The lowest container of a picking robot sits on a deck that is split at mid-length. Design the tray on the rear half: 50 a year. Datum: mid-robot and the deck's top, rear positive.

- The container is 800 x 600. It goes in and out over the rear end, lifted by hand by 20 mm at most, and half its 23 kg rests here.
- Rack posts stand within ±122 lengthwise, from ±304 outward.
- The deck ends at 490 and ±342. It has M4 threads at 408/±216 and 140/±292. Its own M5 countersunk screws, at 102/±150, 260/±195 and 390/±195, must stay reachable.
- A light strip shows through each flank: 250 x 19, centred at 270 and 15.5 high.
- A block 20 x 25 x 46 stiffens each rear corner, with M4 screws from the side and from above at 408.

The tray leaves with its deck half, lengthwise.

The deck carries the weight, so the tray only guides the container and houses the lights. Steel of 1.5 mm, laser-cut, folded and powder-coated, is enough.

The tray is 680 wide and runs from 1 to 420, so it parts at the deck's seam. Each side folds up 50 and then in by 30, which makes a channel for lights and leads. The windows start 6 mm up, clear of the bend.

The rear lip is only 20 high and hemmed, so hands meet no raw edge on it. The cheeks and the channels' tops have no hem, and their cut edges lie 4 to 11 mm from the container's sides: round them by 0.3 before coating. The container clears it when lifted 18.5. Cheeks beside the lip close the channels' ends.

The front corners are cut away round the posts, beyond ±301. Behind them the channels' tops taper inward from ±310 to ±304, and lead the container in between the posts.

Four 4.5 mm holes fix the tray to the deck. Six of 13.2 mm let the deck's own screws pass.

CAD program (CadQuery, mm):

```python
"""Rear bottom tray."""

import cadquery as cq

SIDES = (-1, 1)
CLEAR = {3: 3.4, 4: 4.5, 5: 5.5, 6: 6.6, 8: 9, 10: 10.5}  # clearance holes
SINK_D = 11.2
SEAM = 1  # deck and bottom tray part under the container, and each half draws out lengthwise to open its bay
TRAY_X, TRAY_Y, TRAY_T = 420, 340, 1.5
RAIL_H, RAIL_W, LIP_H = 50, 30, 46
HEM_Y, HEM_L, HEM_R = 308, 6, 1.2  # the lips are hemmed inward
SILL_H, SILL_Y = 20, 311  # a container under another tray is drawn out over a low rear lip
GUIDE_X, GUIDE_Y = 200, 304  # the rear rails lead it in between the posts
WINDOW_X, WINDOW_L, WINDOW_H = 270, 250, 19
WINDOW_Z = 15.5
CORNER_SCREWS = [(408, 216), (140, 292)]
TRAY_SCREWS = [(x, s * y) for x, y in CORNER_SCREWS for s in SIDES]
BLOCK_L = 20
BLOCK_W = 25
BLOCK_H = 46
BLOCK_X, BLOCK_Y = TRAY_X - TRAY_T - 0.3 - BLOCK_L / 2, TRAY_Y - TRAY_T - BLOCK_W / 2
BLOCK_Z = RAIL_H - TRAY_T - BLOCK_H / 2
COVER_X = 121
NOTCH_X, NOTCH_Y = COVER_X + 1, 301  # room for the upright in deck and trays
BEAM_SCREW_X, BEAM_SCREW_Y = 102, 150
SPACER_X = (260, 390)
SPACER_Y = 195
END_SPACERS = [(x, s * SPACER_Y) for x in SPACER_X for s in SIDES]
BEAM_SCREWS = [(BEAM_SCREW_X, s * BEAM_SCREW_Y) for s in SIDES]


def mirrored(half):
    """The points of a right half, and their mirror images."""
    return half + [(-x, y) for x, y in half[::-1]]


def slab(x, y, z):
    """A box between those limits."""
    return cq.Workplane("XY", origin=(min(x), min(y), min(z))).box(
        abs(x[1] - x[0]), abs(y[1] - y[0]), abs(z[1] - z[0]), centered=False
    )


flat_x, relief, fold = TRAY_X - 2 * TRAY_T, 4 * TRAY_T, HEM_R + TRAY_T
inner_y, rail_y = TRAY_Y - TRAY_T, TRAY_Y - RAIL_W
lip_x, lip_top, hem_z = TRAY_X - TRAY_T, LIP_H - fold, SILL_H - fold

# Floor and light rails
length = (SEAM, flat_x)
tray = (
    slab(length, (-TRAY_Y, TRAY_Y), (0, RAIL_H)).edges("|X").fillet(2 * TRAY_T)
    .cut(slab(length, (-inner_y, inner_y), (TRAY_T, RAIL_H - TRAY_T)).edges("|X").fillet(TRAY_T))
    .cut(slab(length, (-rail_y, rail_y), (RAIL_H - 2 * TRAY_T, RAIL_H)))
)

# Low lip, with cheeks that close the rails
lip = (
    cq.Workplane("XZ")
    .moveTo(flat_x - 5, 0)
    .lineTo(flat_x, 0)
    .tangentArcPoint((TRAY_X, 2 * TRAY_T), relative=False)
    .lineTo(TRAY_X, lip_top)
    .lineTo(lip_x, lip_top)
    .lineTo(lip_x, 2 * TRAY_T)
    .tangentArcPoint((flat_x, TRAY_T), relative=False)
    .lineTo(flat_x - 5, TRAY_T)
    .close()
    .extrude(TRAY_Y - relief, both=True)
)
cheeks = slab((lip_x, TRAY_X), (-TRAY_Y, TRAY_Y), (relief, lip_top))
gate = (
    cq.Workplane("YZ", origin=(lip_x, 0, 0))
    .polyline(mirrored([(SILL_Y, hem_z), (SILL_Y, lip_top - 2.5), (SILL_Y + 2.5, lip_top)]))
    .close()
    .extrude(TRAY_T)
)
tray = tray.union(lip).union(cheeks).cut(gate)

guide = (
    cq.Workplane("XY", origin=(0, 0, RAIL_H - TRAY_T))
    .polyline([(NOTCH_X, rail_y), (NOTCH_X, GUIDE_Y), (GUIDE_X, rail_y)])
    .close()
    .extrude(TRAY_T)
)
tray = tray.union(guide).union(guide.mirror("XZ"))

hem_x = TRAY_X - fold
hem = (
    cq.Workplane("XZ")
    .moveTo(TRAY_X, hem_z)
    .threePointArc((hem_x, SILL_H), (hem_x - fold, hem_z))
    .lineTo(hem_x - fold, hem_z - HEM_L)
    .lineTo(hem_x - HEM_R, hem_z - HEM_L)
    .lineTo(hem_x - HEM_R, hem_z)
    .threePointArc((hem_x, hem_z + HEM_R), (lip_x, hem_z))
    .close()
    .extrude(HEM_Y, both=True)
)
tray = tray.union(hem)

for s in SIDES:
    tray = tray.cut(slab((TRAY_X - relief, TRAY_X), (s * (TRAY_Y - relief), s * TRAY_Y), (0, relief)))
    tray = tray.cut(slab((SEAM, NOTCH_X), (s * NOTCH_Y, s * TRAY_Y), (0, RAIL_H)))

# Windows and block screws in the rails
windows = cq.Workplane("XZ").center(WINDOW_X, WINDOW_Z).rect(WINDOW_L, WINDOW_H).extrude(TRAY_Y, both=True)
side_screws = cq.Workplane("XZ").center(BLOCK_X, BLOCK_Z).circle(CLEAR[4] / 2).extrude(TRAY_Y, both=True)
top_screws = (
    cq.Workplane("XY", origin=(0, 0, RAIL_H))
    .pushPoints([(BLOCK_X, s * BLOCK_Y) for s in SIDES])
    .circle(CLEAR[4] / 2)
    .extrude(6, both=True)
)
tray = tray.cut(windows).cut(side_screws).cut(top_screws)

# Holes in the floor
tray = tray.cut(cq.Workplane("XY").pushPoints(TRAY_SCREWS).circle(CLEAR[4] / 2).extrude(2, both=True))
tray = tray.cut(
    cq.Workplane("XY").pushPoints(BEAM_SCREWS + END_SPACERS).circle((SINK_D + 2) / 2).extrude(2, both=True)
)  # the deck's screws pass

result = tray
```
